A hollow shaft carries the drive from a belt pulley to a strain wave reducer in a robot's elbow, at up to 3,675 rpm and 0.85 N m rated, while a cable sleeve 27 mm across turns slowly inside it. Measured back from the reducer's input face, which has a 50 mm spigot and six M3 threads on a 43 mm circle, a fixed guard tube of 48 mm bore runs from 9 to 109 mm, a 35 x 47 x 7 ball bearing sits from 110 to 117 mm, and a pulley of 35 mm bore ends at 147 mm, with its M4 set screw at 129.5 mm. The arm's roll motion should not be burdened with needless inertia, and 300 are needed a year.

The sleeve and the bearing fix the wall: a 29 mm bore leaves 1 mm round the sleeve, and the 35 mm seat leaves 3 mm of metal. Torsion there is 16 × 853 × 35 / (π × (35⁴ - 29⁴)) ≈ 0.2 MPa, so steel would only add inertia. I turn it from 7075-T6 bar, which is hard enough for the seats.

At the front a 56 mm flange, 5 mm thick, takes six M3 screws, and a 2 mm rim centres it on the spigot. The screw heads end 8 mm back, 1 mm short of the guard. The shaft runs at 37 mm to a shoulder for the bearing. The bearing's seat is 35.01 mm for a tight ring; behind it the shaft drops to 34.98, so that bearing and pulley slide on. A small flat under the set screw keeps the pulley from slipping and its burr off the seat.

The part in CadQuery (millimetres):

```python
"""Roll shaft. z runs forward along its axis, toward the reducer, whose input face lies at z = -34."""

import cadquery as cq

CLEAR = {3: 3.4}
LEAD_IN = 0.5  # chamfer at seats and spigots
FIT = 0.02  # taken off a spigot's diameter, and off a hole for a press fit
TIGHT = 0.01  # k5, on a shaft under a bearing

ROLL_FRONT = -218
ROLL_REAR = -62
BULKHEAD = 12
ROLL_BEARING = (35, 47, 7)
INPUT_END, INPUT_D, INPUT_BORE, INPUT_PCD = -34, 50, 29, 43
SHAFT_FLANGE, SHAFT_D, SHAFT_END, SHAFT_FLAT = (56, 5), 37, -181, (17, -163.5, 8)
FLANGE_BACK = INPUT_END - SHAFT_FLANGE[1]


def steps(*rows, lead=LEAD_IN, inside=False):
    """Profile of (diameter, from z, to z) rows, with every outer corner chamfered."""
    way, points = (1 if inside else -1), []
    for k, (d, z0, z1) in enumerate(rows):
        free = [not 0 <= j < len(rows) or way * (rows[j][0] - d) > 2 * lead for j in (k - 1, k + 1)]
        points += [(d + 2 * way * lead, z0), (d, z0 + lead)] if free[0] else [(d, z0)]
        points += [(d, z1 - lead), (d + 2 * way * lead, z1)] if free[1] else [(d, z1)]
    return points


SHAFT_SHOULDER = ROLL_FRONT - ROLL_REAR + BULKHEAD
SHAFT_SEAT = SHAFT_SHOULDER - ROLL_BEARING[2] + LEAD_IN

outside = steps(
    (ROLL_BEARING[0] - FIT, SHAFT_END, SHAFT_SEAT - 1),
    (ROLL_BEARING[0] + TIGHT, SHAFT_SEAT, SHAFT_SHOULDER),
    (SHAFT_D, SHAFT_SHOULDER, FLANGE_BACK),
    (SHAFT_FLANGE[0], FLANGE_BACK, INPUT_END + 2),
    lead=0.4,
)
bore = steps((INPUT_BORE, SHAFT_END, INPUT_END), (INPUT_D, INPUT_END, INPUT_END + 2), inside=True)

shaft = (
    cq.Workplane("XZ")
    .polyline([(d / 2, z) for d, z in outside + bore[::-1]])
    .close()
    .revolve(360, (0, 0, 0), (0, 1, 0))
)

screw_holes = (
    cq.Workplane("XY", origin=(0, 0, FLANGE_BACK))
    .polarArray(INPUT_PCD / 2, 0, 360, 6)
    .circle(CLEAR[3] / 2)
    .extrude(SHAFT_FLANGE[1] + 1)
)
shaft = shaft.cut(screw_holes)

# flat for the pulley's set screw
flat, z, width = SHAFT_FLAT
shaft = shaft.cut(
    cq.Workplane("XY", origin=(flat, 0, z)).box(5, 20, width, centered=(False, True, True))
)

result = shaft
```
